Twelve sheets make the 6 mm stator stack of a small generator that reports a motor's speed, which comes to 48,000 sheets a year. Round the common axis, a carrier bored to 66 mm holds the stack by glue, and a 2 mm dowel comes in radially to a radius of 31.7 mm to fix its angle. Inside turns a six-pole ring magnet of 35 mm with 0.45 T at most, 15 mm long, so it overhangs the stack at both ends; nine coils of 76 turns of 0.2 mm wire, each spanning 60 degrees, are wound into the slots, one coil side to a slot.

The sheets are stamped from 0.5 mm M400-50A, then bonded, so their rim needs no weld notches. An outside of 65.9 mm leaves 0.05 mm all round for the glue, and the 36 mm bore leaves a 0.5 mm gap to the magnet.

Nine coils with a side in each slot call for 18 slots. The teeth are 3 mm wide. From the magnet beside the stack they carry at most 0.45 x 6.3 / 3 = 0.94 T, which leaves room for the flux that also comes in from the overhangs. A saturated tooth would bend the speed voltage. The slot mouths are 1.6 mm wide, ample for the wire.

A notch 2.1 mm wide reaches in to a radius of 31.5 mm and takes the dowel with 0.2 mm to spare at its end. It lies behind a tooth and leaves 3.5 mm of yoke.

The part in CadQuery (millimetres):

```python
"""Tacho lamination."""

from math import cos, radians, tan
import cadquery as cq

GLUE_LINE = 0.05
SHEET = 0.5  # laminations
SLOTS = 18
SLOT_PITCH = 360 / SLOTS
PUNCH_R = 0.3
TACHO_D = 66
TACHO_BORE = 36
TACHO_SLOT, TACHO_MOUTH, TACHO_FIRST_SLOT = (19, 28, 3, 2.5), 1.6, -50  # the teeth also carry the flux of the magnet's overhang
TACHO_NOTCH_W = 2.1
TACHO_NOTCH_R = 31.5


def slot_cutter(slot, bore, mouth):
    """A slot on the X axis between parallel-sided teeth, with its mouth to the bore."""
    near, far, tooth, radius = slot
    half = radians(SLOT_PITCH / 2)
    y_near, y_far = (x * tan(half) - tooth / 2 / cos(half) for x in (near, far))
    opening = cq.Workplane("XY").center(bore / 2, 0).rect(2 * mouth, mouth).extrude(SHEET)
    return (
        cq.Workplane("XY")
        .polyline([(near, -y_near), (far, -y_far), (far, y_far), (near, y_near)])
        .close()
        .extrude(SHEET)
        .edges("|Z and >X")
        .fillet(radius)
        .union(opening)
    )


def notch_cutter(floor, width):
    """A notch on the X axis, from the radius of its floor out through a sheet's rim."""
    return (
        cq.Workplane("XY")
        .center(floor + width / 2, 0)
        .rect(width, width)
        .extrude(SHEET)
        .edges("|Z and <X")
        .fillet(PUNCH_R)
    )


slot = slot_cutter(TACHO_SLOT, TACHO_BORE, TACHO_MOUTH).val()
notch = notch_cutter(TACHO_NOTCH_R, TACHO_NOTCH_W).rotate((0, 0, 0), (0, 0, 1), -TACHO_FIRST_SLOT)

sheet = (
    cq.Workplane("XY")
    .circle(TACHO_D / 2 - GLUE_LINE)
    .circle(TACHO_BORE / 2)
    .extrude(SHEET)
    .polarArray(0, 0, 360, SLOTS)
    .eachpoint(lambda loc: slot.moved(loc), combine="cut")
    .cut(notch)
)

result = sheet
```
